- Each of two distance sensors on a robot's rear rail needs a flat seat behind its whole body. The rail alone is too low for that.
- Datum: the sensor's centre.
- Sensor: two 3.2 mm holes 37 mm apart, lugs 44.5 mm overall, body 13 mm high. Its plug leaves downward.
- Rail: a flat face from 6.5 mm above the centre to 5.5 mm below it, with M3 clearance holes in line with the sensor's. Its end is 22.5 mm to one side.
- Nothing may stand above the rail's top or beyond its end.
- Load: the sensor's 4 g and the tug of its lead.
- Two a year, indoors.

The sensor's body reaches 6.5 mm below its centre and the rail only 5.5 mm, so the lower edge hangs free just where the lead pulls. A flat plate between the two closes that gap.

It is laser-cut from 1.5 mm 5052-H32 with no bends, 45 × 18 mm. The width covers the lugs and ends flush with the rail. The upper edge is level with the rail's top, 6.5 mm above the holes. The lower edge is 11.5 mm below them, so the plate backs the whole body and the start of the plug.

Two 3.4 mm holes, 37 mm apart, let the sensor's own screws clamp plate and rail together, and no other fastener is needed. The holes sit 2.5 mm above the plate's middle but symmetrically across it, so one shape serves both ends of the rail. The corners are rounded to 1 mm.

CAD program (build123d, mm):

```python
"""Sensor plate."""

from build123d import *

M3_CLEAR = 3.4
WALL = 1.5
DECK_Z = 69
SENSOR_SCREWS = 37
REAR_SENSOR_Z = 62.5
SENSOR_PLATE, SENSOR_PLATE_R = (45, 18), 1
SENSOR_PLATE_DROP = SENSOR_PLATE[1] / 2 - (DECK_Z - REAR_SENSOR_Z)

with BuildPart() as plate:
    with BuildSketch():
        with Locations((0, -SENSOR_PLATE_DROP)):
            RectangleRounded(*SENSOR_PLATE, SENSOR_PLATE_R)
        with GridLocations(SENSOR_SCREWS, 0, 2, 1):
            Circle(M3_CLEAR / 2, mode=Mode.SUBTRACT)
    extrude(amount=-WALL)

result = plate.part
```
